- Upright roller at each end of a cable reel's front roller. It keeps the tether from rubbing on the frame when it is pulled off sideways.
- Stands on a flat block and turns on a stainless shoulder screw: shoulder 7.96 mm in diameter and 20 long, head 13 mm in diameter and 5.5 high.
- The front roller's end face lies 14.5 mm from the screw's axis, and can float 0.8 mm nearer. The 7 mm tether must not slip between the two.
- The front roller's ends are 62 mm in diameter, and their tops lie 22 mm above the block.
- The frame post lies 20 mm behind the axis.
- Load: 250 N sideways.
- Gritty water, no grease, rubber-sheathed tether.
- 80 a year.

Without grease and with grit about, a ball bearing would not last, so the roller is its own bearing. Acetal slides on stainless steel, takes up little water and is gentle to a rubber sheath. At 250 N the bore sees 250 / (10 x 29.7) = 0.84 MPa, which is light for it.

It is turned from bar in one simple shape. The diameter follows from the neighbour: 27 mm leaves 1 mm to the front roller's end and 0.2 mm when that floats over, so the tether finds no gap.

The bore is 10.1 mm. It is 29.7 long under the screw's head, so a 30 mm shoulder leaves 0.3 mm of end play and the screw can be tightened fully. Most of the head sinks into a 19 mm recess, as the rim rises to 34 mm. Both outer edges have a 1.5 mm chamfer.

The height follows from the tether. On the front roller's end the tether's middle lies 22 + 3.5 = 25.5 mm above the block. On a 20 mm shoulder, with the rim at 24 mm, the straight face would stop at 22.5 mm, 3 mm short, and a sideways pull could carry the tether over the rim and onto the frame. So the roller is 10 mm taller than that, on a screw with a 30 mm shoulder. Its straight face reaches 32.5 mm, past the tether's top at 29 mm.

The screw must be thicker as well as longer. 250 N at 25.5 mm above the block is 6.4 N m. The shoulder's narrow seat on the block is not to be relied on, and without its help the 4.6 mm neck of a screw with an 8 mm shoulder and an M6 thread would see about 670 MPa, where A2-70 stainless yields at 450 MPa. The roller is therefore drawn for a screw with a 10 mm shoulder and an M8 thread: its neck is about 6 mm thick and sees 300 MPa. The recess clears its 16 mm head and leaves a 4 mm wall. The block's designer is asked to take this 10 x 30 screw in place of the 8 x 20 one, and to tap the block M8 instead of M6, right through its 18 mm.

The model, in build123d:

```python
"""Side roller."""

from build123d import *

PIVOT_D = 10  # shoulder of the M8 screw
SIDE_ROLLER_D = 27
SIDE_ROLLER_L = 34  # the straight face reaches past a tether on the front roller's end
SIDE_ROLLER_SEAT = 29.7


def revolved(profile):
    """A solid of revolution about z from corners (diameter, z); a third number chamfers that corner."""
    corners, points = [Vector(c[0] / 2, 0, c[1]) for c in profile], []
    for k, (corner, given) in enumerate(zip(corners, profile)):
        beside = (corners[k - 1], corners[(k + 1) % len(corners)])
        points += [corner + (other - corner).normalized() * given[2] for other in beside] if len(given) > 2 and given[2] else [corner]
    return Solid.revolve(Face(Wire.make_polygon(points)), 360, Axis.Z)


def turn(profile, place=Location(), mode=Mode.ADD):
    add(revolved(profile).moved(place), mode=mode)


with BuildPart() as roller:
    turn([(PIVOT_D + 0.1, 0, 0.3), (SIDE_ROLLER_D, 0, 1.5), (SIDE_ROLLER_D, SIDE_ROLLER_L, 1.5), (19, SIDE_ROLLER_L), (19, SIDE_ROLLER_SEAT), (PIVOT_D + 0.1, SIDE_ROLLER_SEAT)])

result = roller.part
```
